This is the column inside a scouting robot's 182 × 150 mm mast, 50 a year, which guides a camera carriage up and down. With its lower end as datum, it stands on a base and meets a cap at 1,273 mm, each held by two M8 bolts 20 mm fore and aft of its centre and by 6 mm pins; a 15 mm wide, 1,060 mm long guide rail starts at 185 mm on its front face, and the lift screw's bracket sits on its right side, 20 mm forward, set by two 8 mm dowels at 160 and 214 mm. Sensors, clips and a cable trough need places anywhere along the right side and the left rear, and the camera, 381 mm ahead, loads it with 18 N m of forward bending and, when pushed sideways by 20 N, 7.6 N m of twist and, at the top of its travel 1,314 mm up, 26 N m of sideways bending at the foot.

Fixings anywhere along the height call for T-slots, so the column is a 40 × 80 mm profile of 6063, sawn to 1,273 mm. Its 80 mm side runs fore and aft, against the standing bending load. The sideways push is the larger moment and meets the 40 mm side, but only now and then: with about 22 cm⁴ that way, the column sees under 3 MPa and leans by about 1 mm at the camera's height.

Four slots are open: front, left rear and both on the right. The other two would hold nothing, so they stay closed, which stiffens the section against twist.

An extruded face is not straight enough to guide a rail. A seat 15.05 mm wide and 1 mm deep is therefore milled into the front, 10 mm longer than the rail at each end, and parallel to the side that carries the screw's bracket.

Two 8.2 mm holes in the floor of the right front slot take the dowels and fix the bracket's height. The profile's own ports are tapped M8, 23 mm deep, at both ends, and its 6.2 mm corner bores take the pins, so base and cap need no further machining here.

The model, in CadQuery:

```python
"""Spine."""

import cadquery as cq

SIDES = (-1, 1)
TAP_DRILL = {3: 2.5, 4: 3.3, 5: 4.2, 6: 5, 8: 6.8}


def four(a, b):
    return [(s * a, t * b) for s in SIDES for t in SIDES]


SLOT_W = 8.2
SPINE, SPINE_H, SPINE_LIP = (40, 80), 1273, 4.3
SPINE_CORES = [(0, s * SPINE[1] / 4) for s in SIDES]
SPINE_VOIDS = four(15, 35)
DOWEL_D = 6
GUIDE_Z = 185
GUIDE_L = 1060
GUIDE_W = 15
RAIL_SEAT, RAIL_SEAT_RUN_OUT, RAIL_SEAT_CORNER = (GUIDE_W + 0.05, 1), 10, 7  # milled into the spine, parallel to the side that carries the screw
DRIVE_Z = 152
DRIVE_H = 70
DRIVE_PINS = (8, DRIVE_H - 8)


def ream(x, y, z, d, depth):
    """A blind dowel hole towards -x, which ends in the drill's point."""
    return (
        cq.Workplane("XY", origin=(x, y, z))
        .polyline([(0, 0), (0, d / 2), (-depth, d / 2), (-depth - 0.3 * d, 0)])
        .close()
        .revolve(360, (0, 0), (1, 0))
    )


def slot(side, x, y, angle):
    """A slot along the whole spine, from one half of its outline."""
    return (
        cq.Workplane("XY", origin=(x, y, 0))
        .transformed(rotate=(0, 0, angle))
        .polyline(side + [(a, -b) for a, b in side[::-1]])
        .close()
        .extrude(SPINE_H)
    )


def spine_profile():
    """A 40 x 80 profile with six T-slots 8. The two that would hold nothing are closed, which stiffens it against twist."""
    w, d = SPINE
    half = [(0, SLOT_W / 2), (-SPINE_LIP, SLOT_W / 2), (-SPINE_LIP, 10), (-6.8, 10), (-12.3, 4.5)]
    void = [(17, -7), (17, 7), (12.5, 7), (6.5, 13), (-6.5, 13), (-12.5, 7)]
    left_front, *open_slots, rear = [(x, y, 90 - 180 * x / w) for x, y in four(w / 2, d / 4)] + [(0, t * d / 2, t * 90) for t in SIDES]
    body = cq.Workplane("XY").rect(w, d).extrude(SPINE_H).edges("|Z").fillet(4)
    for slots, side in ((open_slots, half), ((left_front, rear), half[2:])):
        for place in slots:
            body = body.cut(slot(side, *place))
    return (
        body.cut(cq.Workplane("XY").polyline(void + [(-x, -y) for x, y in void]).close().extrude(SPINE_H))
        .cut(cq.Workplane("XY").pushPoints(SPINE_CORES).circle(TAP_DRILL[8] / 2).extrude(SPINE_H))
        .cut(cq.Workplane("XY").pushPoints(SPINE_VOIDS).circle(DOWEL_D / 2 + 0.1).extrude(SPINE_H))
    )


SPINE_PIN_HOLES = [(SPINE[0] / 4, -SPINE[1] / 4, DRIVE_Z + z) for z in DRIVE_PINS]  # from inside the slot to the screw port
RAIL_SEAT_MIDDLE, RAIL_SEAT_SIZE = (0, -SPINE[1] / 2, GUIDE_Z + GUIDE_L / 2), (RAIL_SEAT[0], GUIDE_L + 2 * RAIL_SEAT_RUN_OUT)

rail_seat = (
    cq.Workplane("XZ", origin=RAIL_SEAT_MIDDLE)
    .rect(*RAIL_SEAT_SIZE)
    .extrude(-RAIL_SEAT[1])
    .edges("|Y")
    .fillet(RAIL_SEAT_CORNER)
)

result = spine_profile().cut(rail_seat)
for z in (0, SPINE_H - 23):
    result = result.cut(cq.Workplane("XY", origin=(0, 0, z)).pushPoints(SPINE_CORES).circle(8 / 2).extrude(23))
for x, y, z in SPINE_PIN_HOLES:
    result = result.cut(ream(x, y, z, SLOT_W, SPINE[0] / 4))
```
